A headphone's ear cushion needs a stiff base that snaps on the cup and that the owner can pry off again. The origin is the middle of the baffle's outer face; z points into the cup.

- Cup outline: 97 x 76 mm oval, end arcs R33 about y ±15.5, flanks R59.5. The baffle's edge is 3 mm inside it; the ear opening begins 18 mm inside it.
- The cushion's 0.5 mm cover wraps round the base and lies between it and the baffle.
- Baffle slots: four, 1.8 mm in x by 5.4 mm in y, centred at (±21.15, ±25). Beside each, on the outer side, a ledge starts at |x| 22.1 with its top at z 5.4.
- A circuit board lies at z 7.4.
- Each fixing should let go at 5 to 12 N.
- 100,000 a year.

The base must be flat, springy at its fixings and cheap, so it is one ABS moulding: an oval plate 1.2 mm thick, from 3.2 to 17 mm inside the cup's outline. It sits 0.5 mm off the baffle, with the cover's edges between.

Four hooks, 5 mm wide and 1 mm thick, pass through the slots and catch 0.4 mm of each ledge. From plate to catch they are 5.9 mm long, so snapping in strains them by 1.5 x 1 x 0.4/5.9² = 1.7%, which ABS stands.

A square catch would hold until something broke. These have 45° backs: bending a hook by 0.4 mm takes about 5.4 N, and with friction on the slope it lets go at about 8 N. The tips end at z 7.1, 0.3 mm below the board.

A window in the plate under each hook lets the mould form the catch without a slide.

The part in FreeCAD (millimetres):

```python
"""Cushion ring. Four hooks snap it to the baffle, at 1.7% of strain. Their 45 degree backs let go at about 8 N each.
Here the baffle's outer face lies at z = -9; z points into the cup"""

from math import hypot

import FreeCAD as App
import Part
from FreeCAD import Vector

END_R, END_Y, FLANK_X = 33, 15.5, 21.5  # an oval of four arcs, 97 x 76
FLANK_R = END_R + hypot(FLANK_X, END_Y)
CUSHION_Z = -9
OPENING_INSET = 18
LEATHER = 0.5
CUSHION_RING_T = 1.2
HOOK_X, HOOK_Y, HOOK_W, HOOK_T, CATCH_Z, BARB = 22, 25, 5, 1, -3.6, 0.4
HOOKS = [
    App.Placement(Vector(0, 0, 0), App.Rotation(Vector(0, 0, 1), turn))
    * App.Placement(Vector(HOOK_X, y, 0), App.Rotation())
    for turn in (0, 180)
    for y in (-HOOK_Y, HOOK_Y)
]


def slab(points, width):
    corners = [Vector(x, width / 2, z) for x, z in points]
    return Part.Face(Part.makePolygon(corners + corners[:1])).extrude(Vector(0, -width, 0))


def oval(inset, z):
    reach = (END_R - inset) / hypot(FLANK_X, END_Y)
    x, y = FLANK_X * reach, END_Y + END_Y * reach
    end, flank = END_Y + END_R - inset, FLANK_R - FLANK_X - inset
    arcs = [
        Part.Arc(Vector(x, -y, z), Vector(flank, 0, z), Vector(x, y, z)),
        Part.Arc(Vector(x, y, z), Vector(0, end, z), Vector(-x, y, z)),
        Part.Arc(Vector(-x, y, z), Vector(-flank, 0, z), Vector(-x, -y, z)),
        Part.Arc(Vector(-x, -y, z), Vector(0, -end, z), Vector(x, -y, z)),
    ]
    return Part.Face(Part.Wire([arc.toShape() for arc in arcs]))


def rectangle(x, z, length, width):
    corners = [
        Vector(x - length / 2, -width / 2, z),
        Vector(x + length / 2, -width / 2, z),
        Vector(x + length / 2, width / 2, z),
        Vector(x - length / 2, width / 2, z),
    ]
    return Part.makePolygon(corners + corners[:1])


def barb_window():
    """The opening under a hook, through which the mould forms its barb."""
    return Part.makeLoft(
        [
            rectangle(0.9, CUSHION_Z - 2, 2, HOOK_W + 1.2),
            rectangle(0.9 - 0.3, CATCH_Z + BARB, 1.2, HOOK_W + 0.3),
        ],
        True,
    )


top, tip = CUSHION_Z - LEATHER, BARB + 0.1
stem = slab([(-HOOK_T - 0.2, top), (0.3, top), (0.3, CATCH_Z), (-HOOK_T, CATCH_Z)], HOOK_W)
window = barb_window()
barb = slab(
    [
        (-HOOK_T, CATCH_Z),
        (-0.1, CATCH_Z - 0.2),
        (tip, CATCH_Z + BARB),
        (tip, CATCH_Z + 0.6),
        (-0.1, CATCH_Z + 1.7),
        (-HOOK_T, CATCH_Z + 1.7),
    ],
    HOOK_W,
)

up = Vector(0, 0, CUSHION_RING_T)
bottom = top - CUSHION_RING_T
ring = oval(3.2, bottom).extrude(up).cut(oval(OPENING_INSET - 1, bottom).extrude(up))
for hook in HOOKS:
    place = hook.toMatrix()
    ring = (
        ring.fuse(stem.transformed(place))
        .cut(window.transformed(place))
        .fuse(barb.transformed(place))
    )

result = ring.removeSplitter()
Part.show(result)
```
